At the lower end of each exoskeleton shank, the ankle turns about the shank's own axis, 20 degrees each way. Please design the sleeve that carries this swivel and stops it.

Datum: the swivel's axis; z up from the foot of the spindle's neck.
- Spindle: neck 26 mm across up to z = 9, then an 18 mm journal up to z = 57.1, where a 26 mm cap holds it. A 6 × 36 hard pin crosses the neck at z = 4.5, front to back when the foot points straight ahead.
- Bushes: two, 18 × 20 × 12 with 26 mm flanges 1 mm thick.
- Shank tube: 31.75 mm outside, 28.95 inside, slipped over the sleeve from above, and bonded. Two M4 × 6 screws through the tube, on its inner and outer side, back up the glue.

Load: 420 N thrust up the shank, and up to 32 N m of sideways bending. Dust and shoe dirt are likely. Twenty a year.

Everything here is round but the stops, so I turn the sleeve from 6061 and mill two notches.

The long part is 28.75 mm outside, for a 0.1 mm glue line in the tube, and bored 20 mm for the bushes. One bush sits at each end, flanges outward, at z = 10 and 56. The lower flange takes the thrust. The bushes' centres are 35 mm apart, so 32 N m puts 910 N on each, or 4.6 MPa on 18 × 11 mm.

The head is 38 mm across and 11.5 high. Its shoulder at z = 12 carries the tube's end. A 27 mm recess takes the neck and the lower flange, and helps keep dirt from the bush.

Two notches in the head's rim give the cross pin its 20 degrees each way; their flanks are the stops. They are cut to z = 8.5, 1 mm above the pin. The M4 threads are at z = 33, between the bushes.

The part in CadQuery (millimetres):

```python
"""Ankle sleeve."""

import math
import cadquery as cq

ANKLE_ROTATION = 20
LEAD = 0.5  # lead-in of seats and spigots
BUSH = (18, 20, 12, 26)
NECK_L = 9
CROSS_PIN = (6, 36)
SLEEVE_D, SLEEVE_RIM, SLEEVE_FLANGE, SLEEVE_END, SLEEVE_SCREW, SLEEVE_SCREW_Z, SLEEVE_FIT = 38, 0.5, 12, 56, 4, 33, 28.75
BUSH_SEAT = NECK_L + 1
RECESS_D = 27
NOTCH_FLOOR = 8.5


def polar(radius, angle):
    return radius * math.cos(math.radians(angle)), radius * math.sin(math.radians(angle))


def stop_notches(swing, d=SLEEVE_D):
    """The room that the cross pin sweeps."""
    reach, half = d / 2 + 3, CROSS_PIN[0] / 2

    def flank(r, a, side):
        (x, y), (dx, dy) = polar(r, a), polar(half, a + 90 * side)
        return x + dx, y + dy

    low, high = swing
    notch = (
        cq.Workplane("XY", origin=(0, 0, SLEEVE_RIM))
        .polyline([
            flank(8, low, -1),
            flank(reach, low, -1),
            polar(reach + 3, (low + high) / 2),
            flank(reach, high, 1),
            flank(8, high, 1),
        ])
        .close()
        .extrude(NOTCH_FLOOR - SLEEVE_RIM)
    )
    return notch.union(notch.rotate((0, 0, 0), (0, 0, 1), 180))


def sleeve_profile(d):
    outer, fit, bush, recess = d / 2, SLEEVE_FIT / 2, BUSH[1] / 2, RECESS_D / 2
    return [
        (recess, SLEEVE_RIM),
        (outer - LEAD, SLEEVE_RIM), (outer, SLEEVE_RIM + LEAD),
        (outer, SLEEVE_FLANGE - 2), (outer - 2, SLEEVE_FLANGE),
        (fit, SLEEVE_FLANGE),
        (fit, SLEEVE_END - LEAD), (fit - LEAD, SLEEVE_END),
        (bush + 0.8, SLEEVE_END), (bush, SLEEVE_END - 0.8),
        (bush, BUSH_SEAT + 0.8), (bush + 0.8, BUSH_SEAT),
        (recess, BUSH_SEAT),
    ]


swing = (-ANKLE_ROTATION, ANKLE_ROTATION)
d = SLEEVE_D

sleeve = (
    cq.Workplane("XZ")
    .polyline(sleeve_profile(d))
    .close()
    .revolve(360, (0, 0), (0, 1))
)
sleeve = sleeve.cut(stop_notches(swing, d))

screw = (
    cq.Workplane("XZ", origin=(0, 0, SLEEVE_SCREW_Z))
    .circle(SLEEVE_SCREW / 2)
    .extrude(SLEEVE_FIT, both=True)
)

result = sleeve.cut(screw)
```
